Styli on a measuring probe must come off by hand or in a collision, and return to the same place within a micrometre or so. Design the plate that carries them. Measure down from the probe receiver's lower face. Three 5 mm balls on a 62 mm circle, at 60°, 180° and 300°, stand out 1.66 mm. In the middle is a round boss, 39.6 mm across, with a 35 mm magnet whose face lies 4.1 mm down. The magnet pulls 120 N across a gap of 0.1 mm. A tapered pin, 6 mm at its root and 7 mm long, stands at 0° on a radius of 29 mm.

The casing around has a 78 mm opening, ends 5.2 mm down, and the plate floats in it by ±2 mm along each of two axes, and by ±2 mm up and down. Below hangs a 20 mm cube with an M5 stud 8 mm long and styli to all sides, 600 g at most. Contact is 1 N, up to 1,200 mm down. 25 a year.

Three balls in three radial V-grooves touch at six points, which fixes the plate exactly once. The magnet needs magnetic steel and the grooves need hardness. Stainless 420 gives both and doesn't rust in the hand. The plate is turned, its grooves are milled, and it is then hardened.

The grooves are 90° and 2.5 mm deep, so the plate hangs 0.2 mm below the receiver and touches only the balls. A 0.3 mm relief clears each root. A 40 mm recess, 4 mm deep with a 3 mm lead-in, centres the plate on the boss and leaves the magnet its 0.1 mm. A 6.5 mm hole for the pin allows one way round.

The rim is 72 mm wide, which leaves 1 mm when the plate floats fully along one axis, and still 0.17 mm when it does so along both. A 24 mm cone holds the cube below the casing, so side styli clear it. With 0.9 kg hanging, the seat tips at 111 N × 15.5 mm = 1.7 N·m, against the 1.2 N·m needed.

The model, in OpenSCAD:

```openscad
// Stylus plate.

$fn = 96;

PITCH = 0.8;  // M5
TAP_DRILL = 4.2;
STYLUS_PLATE = 29;
PLATE_RIM = 5;
PLATE_CONE = 48;
PLATE_THREAD = 10;
CUBE = 20;
RECEIVER_D = 72;
SEAT_CIRCLE = 62;
SEAT_RECESS = [40, 4, 3];  // diameter, depth, lead-in
CLOCK_PIN_R = 29;
CLOCK_HOLE = 6.5;
SEAT_GROOVE = [4, 2.5];  // length and depth of a groove
SEAT_RELIEF = [1.587, 0.3];  // ball mill that rounds its root, and how much deeper
eps = 0.01;

STYLUS_PLATE_LINE = [
    [CUBE / 2, 0],
    [PLATE_CONE / 2, STYLUS_PLATE - PLATE_RIM],
    [RECEIVER_D / 2, STYLUS_PLATE - PLATE_RIM],
    [RECEIVER_D / 2, STYLUS_PLATE]
];

// Blind tapped hole going up from z = 0, with the tap drill's run-out and point.
module tap(m, depth) {
    r = TAP_DRILL / 2;
    end = depth + 3 * PITCH;
    rotate_extrude()
        polygon([
            [0, -eps], [m / 2, -eps], [m / 2, depth],
            [r, depth], [r, end], [0, end + 0.6 * r]
        ]);
}

// V-groove along y with conical ends and a relieved, round root.
module groove() {
    length = SEAT_GROOVE[0];
    depth = SEAT_GROOVE[1];
    d = SEAT_RELIEF[0];
    deeper = SEAT_RELIEF[1];

    hull()
        for (y = [-length / 2, length / 2])
            translate([0, y, -depth])
                cylinder(h = depth + 1, r1 = 0, r2 = depth + 1);
    hull()
        for (y = [-length / 2, length / 2])
            translate([0, y, d / 2 - depth - deeper])
                sphere(d = d);
}

module plate_body() {
    recess = SEAT_RECESS[0];
    floor_z = STYLUS_PLATE - SEAT_RECESS[1];
    lead_in = SEAT_RECESS[2];

    rotate_extrude($fn = 192)
        polygon(concat(
            [[0, 0]],
            STYLUS_PLATE_LINE,
            [
                [recess / 2 + lead_in, STYLUS_PLATE],
                [recess / 2, STYLUS_PLATE - lead_in],
                [recess / 2, floor_z],
                [0, floor_z]
            ]
        ));
}

// The magnet draws its three radial V-grooves onto the receiver's balls. It tips at 1.7 N m: 1.4 N on a stylus 1200 long.
// z runs up from the face that meets the cube; the receiver's lower face is at z = 29.2.
module stylus_plate() {
    difference() {
        plate_body();

        tap(5, PLATE_THREAD);  // stylus thread M5

        translate([CLOCK_PIN_R, 0, STYLUS_PLATE - PLATE_RIM - eps])
            cylinder(h = PLATE_RIM + 2 * eps, d = CLOCK_HOLE);

        for (k = [0:2])
            rotate(360 * (k + 0.5) / 3)
                translate([SEAT_CIRCLE / 2, 0, STYLUS_PLATE])
                    rotate(90)
                        groove();
    }
}

stylus_plate();
```
